A nylon screw holds the flooding plug of a sea float shut against a spring. This part anchors the screw and, on command, passes a heater's warmth into its thread until it melts. Datum: the face where the spring bears, z upwards, in mm.

- Spring: 13 outside, 10.2 inside, 43 N, below the datum.
- Nylon screw from below: M4, thread 7 long, its shoulder stopping at z = −11.
- Heater from above: M6 × 1, 20 W, entering 10.1 from the top face at z = 20, where a thin bracket is clamped.
- Thermal fuse, 260 °C, 3.9 across and 14 long, to be cemented in where it feels the metal between heater and screw.
- Nylon melts at 220 °C. The battery is small, so heat must reach the thread quickly.
- Quantity: 1,500 a year.

Brass conducts heat well and cuts freely, so the coupler is turned from C360 hexagon bar, 13 across flats. The hexagon gives the spring its seat and a spanner its grip while the heater is tightened.

Below the seat a nose of 9.6 mm runs 11 down inside the spring. It centres the spring and surrounds the nylon thread with hot metal over its whole length.

Both threaded holes are blind. The M4 hole is 10 deep, so the screw's tip stays 3 short of its floor and the shoulder always seats first. The M6 hole is drilled 13.2 deep for the heater's 10.1.

Between the two floors a 4 mm cross hole at z = 3 takes the fuse. About 0.9 of brass separates it from the heater's hole and 1.4 from the screw's, so it feels the metal that does the melting.

The part in build123d (millimetres):

```python
"""Coupler. The heater screws in from above and the nylon screw from below, up to its shoulder. Both holes are blind, and the cut-out lies across between their floors; z = 0 is the spring's seat."""

from math import radians, tan
from build123d import *

HANGING = (Align.CENTER, Align.CENTER, Align.MAX)
LEAD_IN = 0.5
SPRING_PILOT_D = 9.6
COUPLER_AF, COUPLER_HEX_L, COUPLER_NOSE_L = 13, 20, 11
HEATER_TAP_L = 11.6
HEATER_DRILL_L = 13.2
RELEASE_TAP_L = 8.5
RELEASE_DRILL_L = 10
CUT_OUT_Z = 3
CUT_OUT_D = 4


def half_section(points):
    """The face that a turned piece is revolved from."""
    with BuildSketch(Plane.XZ, mode=Mode.PRIVATE) as section:
        Polygon(*points, align=None)
    return section.sketch


def drilled(d, depth, thread=0, thread_l=0, angle=140):
    """A blind hole from z = 0 downward, with the drill's point and its thread at the major diameter."""
    mouth = [(thread / 2, 0), (thread / 2, -thread_l), (d / 2, -thread_l)] if thread else [(d / 2, 0)]
    with BuildPart(mode=Mode.PRIVATE) as hole:
        revolve(half_section([(0, 0), *mouth, (d / 2, -depth), (0, -depth - d / 2 / tan(radians(angle / 2)))]), Axis.Z)
    return hole.part


with BuildPart() as coupler:
    with BuildSketch():
        RegularPolygon(COUPLER_AF / 2, 6, major_radius=False)
    extrude(amount=COUPLER_HEX_L)
    Cylinder(SPRING_PILOT_D / 2, COUPLER_NOSE_L, align=HANGING)
    chamfer(coupler.edges().sort_by(Axis.Z)[0], LEAD_IN)
    with Locations(Location((0, 0, -COUPLER_NOSE_L), (180, 0, 0))):
        add(drilled(3.3, RELEASE_DRILL_L, 4, RELEASE_TAP_L), mode=Mode.SUBTRACT)
    with Locations((0, 0, COUPLER_HEX_L)):
        add(drilled(5, HEATER_DRILL_L, 6, HEATER_TAP_L), mode=Mode.SUBTRACT)
    with Locations(Location((0, 0, CUT_OUT_Z), (90, 0, 0))):
        Cylinder(CUT_OUT_D / 2, 2 * COUPLER_AF, mode=Mode.SUBTRACT)

result = coupler.part
```
